- Front plate of the tilting yoke on a glass lifter. It carries the spindle on which the cup frame turns.
- Datum: the spindle's axis and the plate's glass-side face.
- Spindle: flange 100 mm, pilot 25 mm, six M10 threads on a 70 mm circle.
- Yoke cheeks join the back, outer faces 152 mm apart; their lower edges are 44 mm below the axis.
- A fixed bracket plate, 15 mm thick, stands behind with its underside 78 mm above the axis. The upright yoke must rest against its front edge. Its 18 mm wide tab, centred 39 mm to the side, reaches forward to the glass-side face.
- An index disc turns 4 mm in front. It needs a 12 mm stop pin 74 mm above the axis, and a 20 mm brake plug 101 mm from the axis, pressed by a spring and a screw in a 36 mm boss that is welded on behind.
- The disc's latch hangs on a bracket 28 mm wide, welded on at the plate's lower edge, 77 mm below the axis.
- Load: a 300 kg pane, 162 mm in front.
- Quantity 120 a year.

The plate ties a spindle, two cheeks, a stop and a brake together, all in one plane. I cut it by laser from 12 mm S355 and weld it into the yoke.

The pane brings 2.94 kN × 162 mm = 477 N m. The most loaded of the six screws takes about 477/(3 × 0.035) = 4.5 kN, well within an M10. The 25 mm pilot bore centres the spindle.

The plate is 152 mm wide, flush with the cheeks. It rises 88 mm above the axis and so overlaps the bracket plate's edge by 10 mm as the upright stop. A notch 22 mm wide and 12 mm deep lets the tab through with 2 mm to each side. The plate ends 77 mm below the axis, where the latch's bracket joins it.

The brake sits on an ear of 24 mm radius, 45° below the horizontal. There its boss passes 9 mm under the cheek, and its screw can be reached from behind.

The pilot, stop pin and brake holes are made after welding, so that distortion doesn't move them.

The part in FreeCAD (millimetres):

```python
"""Hub plate."""

import FreeCAD as App
import Part
from FreeCAD import Vector
from math import asin, cos, degrees, radians, sin

CLEAR = {3: 3.4, 4: 4.5, 5: 5.5, 6: 6.6, 8: 9, 10: 11, 12: 13.5, 20: 21}
TIGHT = 0.03


def polar(r, angle):
    return r * cos(radians(angle)), r * sin(radians(angle))


def ring_of(r, count, first=0):
    return [polar(r, first + 360 / count * k) for k in range(count)]


FOOT_CAP_H = 50
HUB_Z = -143
TOP_T = 15
TOP_UNDER = -FOOT_CAP_H - TOP_T
GUARD_R = 94
GUARD_ANGLE = degrees(asin((TOP_UNDER + TOP_T / 2 - HUB_Z) / GUARD_R))  # the tab's end holds a pin, GUARD_R from the spindle's axis and in the middle of the bracket plate's thickness
GUARD = (polar(GUARD_R, GUARD_ANGLE)[0], HUB_Z + polar(GUARD_R, GUARD_ANGLE)[1])
GUARD_TAB_W = 18
GUARD_TAB_GAP = 2
YOKE_T = 10
YOKE_Y = 66
YOKE_OUT = YOKE_Y + YOKE_T
HUB_PLATE_T, HUB_PLATE_UP, HUB_PLATE_DOWN, SPINDLE_PCD, PILOT_D = 12, 88, 77, 70, 25
TURN_STOP_R = 74
TURN_STOP_D = 12
BRAKE = polar(101, -45)
BRAKE_EAR = 24
BRAKE_PAD = (20, 14)
HUB_PLATE_HOLES = [((0, 0), PILOT_D), ((0, TURN_STOP_R), TURN_STOP_D - TIGHT), (BRAKE, BRAKE_PAD[0] + 0.2)]


def rounded_plate(x, y, width, height, radius):
    """Plate centred on (x, y), with its upright edges rounded."""
    plate = Part.makeBox(width, height, HUB_PLATE_T, Vector(x - width / 2, y - height / 2, 0))
    upright = [e for e in plate.Edges if e.BoundBox.ZLength > HUB_PLATE_T / 2]
    return plate.makeFillet(radius, upright)


def bores(points, d):
    return [Part.makeCylinder(d / 2, HUB_PLATE_T + 2, Vector(x, y, -1)) for x, y in points]


plate = rounded_plate(0, (HUB_PLATE_UP - HUB_PLATE_DOWN) / 2, 2 * YOKE_OUT, HUB_PLATE_UP + HUB_PLATE_DOWN, 6)

ear = Part.makeCylinder(BRAKE_EAR, HUB_PLATE_T, Vector(*BRAKE, 0))
ear.rotate(Vector(*BRAKE, 0), Vector(0, 0, 1), 135)  # the seam lies inside the plate

notch = rounded_plate(GUARD[0], HUB_PLATE_UP, GUARD_TAB_W + 2 * GUARD_TAB_GAP, 2 * (HUB_Z + HUB_PLATE_UP - TOP_UNDER + GUARD_TAB_GAP), 4)

piece = plate.fuse(ear).removeSplitter().cut(notch)

holes = bores(ring_of(SPINDLE_PCD / 2, 6), CLEAR[10])
for at, d in HUB_PLATE_HOLES:
    holes += bores([at], d)

result = piece.cut(holes)
Part.show(result)
```
